One end of a robot vacuum's brush roller needs a support that also closes the suction chamber there. The owner pulls it off by hand to clear wound hair. Datum: the roller's axis and its end face; outboard is away from the roller. Flush in that face sits a ball bearing, 8 mm bore, 16 mm outside, 5 mm wide, whose outer ring turns with the roller at 1,360 rpm. The chamber is an arch of 21 mm radius whose sides flare by 2 degrees below the axis. A rib in its roof stops the support 1.3 mm outboard of the datum. A removable guard holds it from below, 9 mm under the axis, and from behind, 7.2 mm outboard. A jam loads it with up to 13 N, among dust and grit. Yearly need: 500,000.

Two jobs meet here: a spigot for the bearing and a wall for the chamber. Acetal does both, since it slides easily in a steel ring and needs no grease. It is moulded in one piece.

The spigot is 7.88 mm across in the 8 mm bore, so it pulls out by hand, and it is 5 mm long with a tapered tip. A jam's 13 N acts 2.5 mm from its root. On the hollow section, 7.88 by 4.6 mm, that gives 0.8 MPa. A 10 mm boss behind it meets the bearing's inner ring and keeps the wall clear of the turning roller.

The wall follows the chamber's arch with 0.15 mm of gap. It reaches from 1.5 to 7 mm outboard, so it fits between rib and guard with 0.2 mm of play at each. Its back is hollowed to leave a face 1.9 mm thick, and a core from behind hollows the spigot too.

The model, in OpenSCAD:

```openscad
// Roller end block. Closes the chamber's right end, and pulls out of the roller's bearing to free hair; z runs toward the roller.

$fn = 180;

DRAFT = 1.0;
FINE = 0.6;
FLOOR = 10;
ROLLER_Z = 19;
CHAMBER_R = 21;
eps = 0.01;

// Section of the roller's chamber below the roller's axis.
module feet(r, drop) {
    flare = drop * tan(2 * DRAFT);
    polygon([
        [r, 0], [r - 1, 1], [1 - r, 1], [-r, 0],
        [-r - flare, -drop], [r + flare, -drop]
    ]);
}

// The chamber's arch about the roller, from z0 to z1, narrowing on its way by the draft.
module about_roller(r, foot, z0, z1, draft = FINE) {
    drop = ROLLER_Z - foot;
    inset = (z1 - z0) * tan(draft);
    rotate_extrude(angle = 180)
        polygon([[0, z0], [r, z0], [r - inset, z1], [0, z1]]);
    translate([0, 0, z0])
        linear_extrude(z1 - z0, scale = [1 - inset / r, 1 - inset / drop])
            feet(r, drop);
}

// A round pin from z0 to z1, narrowing on its way by the draft.
module disc(d, z0, z1, draft = DRAFT) {
    translate([0, 0, z0])
        cylinder(h = z1 - z0, r1 = d / 2, r2 = d / 2 - (z1 - z0) * tan(draft));
}

difference() {
    union() {
        about_roller(CHAMBER_R - 0.15, FLOOR, -7, -1.5);
        disc(10, -2, 0, 0);
        rotate_extrude()
            polygon([[0, -1], [3.94, -1], [3.94, 4.6], [3.6, 5], [0, 5]]);
    }
    about_roller(CHAMBER_R - 2, FLOOR + 1.8, -7 - eps, -3.4);
    disc(4.6, -4, 3.2);
}
```
